The dumper's belt runs to the right of its gearbox, between chassis sides whose inner faces are at x = ±150. One part just ahead of the belt must do three things: screen the belt from the front, hold the clutch cable's M10 adjuster, and stiffen the engine deck across the full width. x is measured from the centreline, z from the ground.

The deck's underside is at z = 380. It carries a 29 kg engine that runs up to 3,600 rpm. The adjuster's axis runs fore and aft at x = 124, z = 264.6, and the cable pulls about 250 N. In this plane the gearbox case fills the space left of x = 63 up to z = 311, and its axle tube runs on to the right through the chassis side, with its top at z = 218; the gearbox is fitted from below. Screen the belt at least down to z = 230. Expect mud and water. Quantity: 400 a year.

All three jobs lie in one upright plane, so one L-shaped plate does them: 6.35 mm S235, laser cut, tapped, then welded to the deck and both chassis sides.

The long leg is a rib 55 mm deep across the full 300 mm. Its lower edge at z = 325 clears the gearbox case by 14 mm. On its own the rib has 6.35 × 55³ / 12 = 88,000 mm⁴, about twelve times a 100 mm wide strip of 9.53 mm plate, so it resists the deck's shaking well for its weight.

The short leg starts at x = 66, 3 mm clear of the case, and runs out to the chassis side and down to z = 224, 6 mm above the axle tube. It screens the belt and carries the M10 thread directly: four turns are plenty for 250 N. A 10 mm radius eases the inner corner where the legs meet.

The part in CadQuery (millimetres):

```python
"""Cable stop."""

import cadquery as cq
import math

T6 = 6.35


def polar(start, length, angle):
    return (
        start[0] + length * math.cos(math.radians(angle)),
        start[1] + length * math.sin(math.radians(angle)),
    )


CHASSIS_X = 150
CHASSIS_TOP = 380
DECK_RIB = 55
CLUTCH_PIVOT = (-450, 175)
CLUTCH_ANGLE = 84.5
CLUTCH_CABLE = polar(CLUTCH_PIVOT, 90, CLUTCH_ANGLE)
SPRING_X = 124

rib = CHASSIS_TOP - DECK_RIB

result = (
    cq.Workplane("XZ")
    .polyline([
        (66, 224),
        (CHASSIS_X, 224),
        (CHASSIS_X, CHASSIS_TOP),
        (-CHASSIS_X, CHASSIS_TOP),
        (-CHASSIS_X, rib),
        (66, rib),
    ])
    .close()
    .extrude(T6 / 2, both=True)
    .edges("|Y")
    .edges(cq.selectors.NearestToPointSelector((66, 0, 224)))
    .fillet(5)
    .edges("|Y")
    .edges(cq.selectors.NearestToPointSelector((66, 0, rib)))
    .fillet(10)
)

hole = (
    cq.Workplane("XZ")
    .center(SPRING_X, CLUTCH_CABLE[1])
    .circle(10 / 2)
    .extrude(T6, both=True)
)

result = result.cut(hole)
```
